The robot's nose hides a small camera that reads tape on the floor and looks for steps ahead. We need what holds it. Datum: midway between the lower faces of two standoffs under the deck, x ahead, z up.

The standoffs have M4 threads at y ±14. The camera is a 36 × 36 × 23 mm block of 35 g with two M3 threads in its back, at y ±12. The centre of its back belongs at x 41.8, z 21.1, and it looks down, tilted 35 degrees ahead. The plastic nose closes in at z 34.8. An opening in the panel around it leaves y ±23, and ends at x -10.

Reckon with shocks of 10 g from floor joints. The view must not drift, and stray reflections are unwelcome. 300 a year.

The two mounting faces differ only by a 35 degree tilt, so one bend in a strip of sheet does the job. It is laser-cut from 1.9 mm 5052, bent with a 2 mm inside radius, and coated black against reflections.

A short level foot bolts up against the standoffs. From there the strip rises ahead at 35 degrees, and the camera's back bears on its underside. It runs 12 mm past the camera's centre, which keeps metal round the M3 holes and the tip about 5 mm below the nose.

The width is 44 mm, with 1 mm to spare each side in the opening. It is far stronger than the load needs: at 10 g the camera pulls with 3.4 N, 48 mm from the screws, which gives about 8 MPa across their holes. Holes of 4.5 and 3.4 mm leave a little play to square up the camera.

The model, in build123d:

```python
"""Camera bracket. Hangs from the deck plate and leans the camera toward the way ahead.

Drawn in the robot's place: ahead is -x, z is up from the floor, and the brief's datum lies at (-195, 0, 262.24)."""

import math
from build123d import *

SHEET, SHEET_BEND = 1.9, 2
CLEAR = {3: 3.4, 4: 4.5, 5: 5.5, 6: 6.6}  # ISO 273 clearance holes


def pair(x, y):
    return [(x, -y), (x, y)]


WALL = 3
HEIGHT = 300
DECK_PLATE_T = 4.76
DECK_PLATE_Z = HEIGHT - WALL - DECK_PLATE_T
LINER_DROP = 30
CAMERA, CAMERA_AT, CAMERA_TILT, CAMERA_SCREWS = (36, 36, 23), (-250, 0, 264.5), 35, pair(0, 12)  # it sees the floor from under the nose to 750 ahead
CAMERA_POSTS, CAMERA_BRACKET_HALF, CAMERA_BRACKET_X = pair(-195, 14), 22, -186


def rounded_outline(corners):
    """A face through corners (x, y, radius)."""
    with BuildSketch() as outline:
        with BuildLine():
            Polyline(*[c[:2] for c in corners], close=True)
        make_face()
        for x, y, r in corners:
            if r:
                fillet(outline.vertices().sort_by_distance((x, y, 0))[0], r)
    face = outline.sketch.face()
    return face if face.normal_at().Z > 0 else -face


def shifted(points, by, closed=False):
    """A line of straights moved sideways, to its left."""
    out = []
    for k, p in enumerate(points):
        legs = [(points[k - 1], p)] * (closed or k > 0) + [(p, points[(k + 1) % len(points)])] * (closed or k < len(points) - 1)
        normals = [Vector(a[1] - b[1], b[0] - a[0]).normalized() for a, b in legs]
        move = (normals[0] + normals[-1]) * (by / (1 + normals[0].dot(normals[-1])))
        out.append((p[0] + move.X, p[1] + move.Y))
    return out


def bent_section(path, t, r):
    """The section of a bent sheet whose metal lies to the left of path."""
    turns = [0] + [(b[0] - a[0]) * (c[1] - b[1]) - (b[1] - a[1]) * (c[0] - b[0]) for a, b, c in zip(path, path[1:], path[2:])] + [0]
    near = [(*p, turn and r + t * (turn > 0)) for p, turn in zip(path, turns)]
    far = [(*p, turn and r + t * (turn < 0)) for p, turn in zip(shifted(path, t), turns)]
    return rounded_outline(near + far[::-1])


def at(x=0, y=0, z=0, turn=0):
    return Location((x, y, z), (0, 0, turn))


CAMERA_FACE = Location(CAMERA_AT, (0, CAMERA_TILT, 0))
CAMERA_BACK, CAMERA_BRACKET_Z = CAMERA_FACE * at(z=CAMERA[2]), DECK_PLATE_Z - LINER_DROP - SHEET

tip = (CAMERA_BACK * at(-12)).position
knee = tip.X + (tip.Z - CAMERA_BRACKET_Z) / math.tan(math.radians(CAMERA_TILT))
with BuildPart() as bracket:
    with BuildSketch(Plane.XZ):
        add(bent_section([(tip.X, tip.Z), (knee, CAMERA_BRACKET_Z), (CAMERA_BRACKET_X, CAMERA_BRACKET_Z)], SHEET, SHEET_BEND))
    extrude(amount=CAMERA_BRACKET_HALF, both=True)
    with Locations(*[(x, y, CAMERA_BRACKET_Z) for x, y in CAMERA_POSTS]):
        Hole(CLEAR[4] / 2, 2 * SHEET)
    with Locations(*[CAMERA_BACK * at(x, y) for x, y in CAMERA_SCREWS]):
        Hole(CLEAR[3] / 2, 2 * SHEET)

result = bracket.part
```
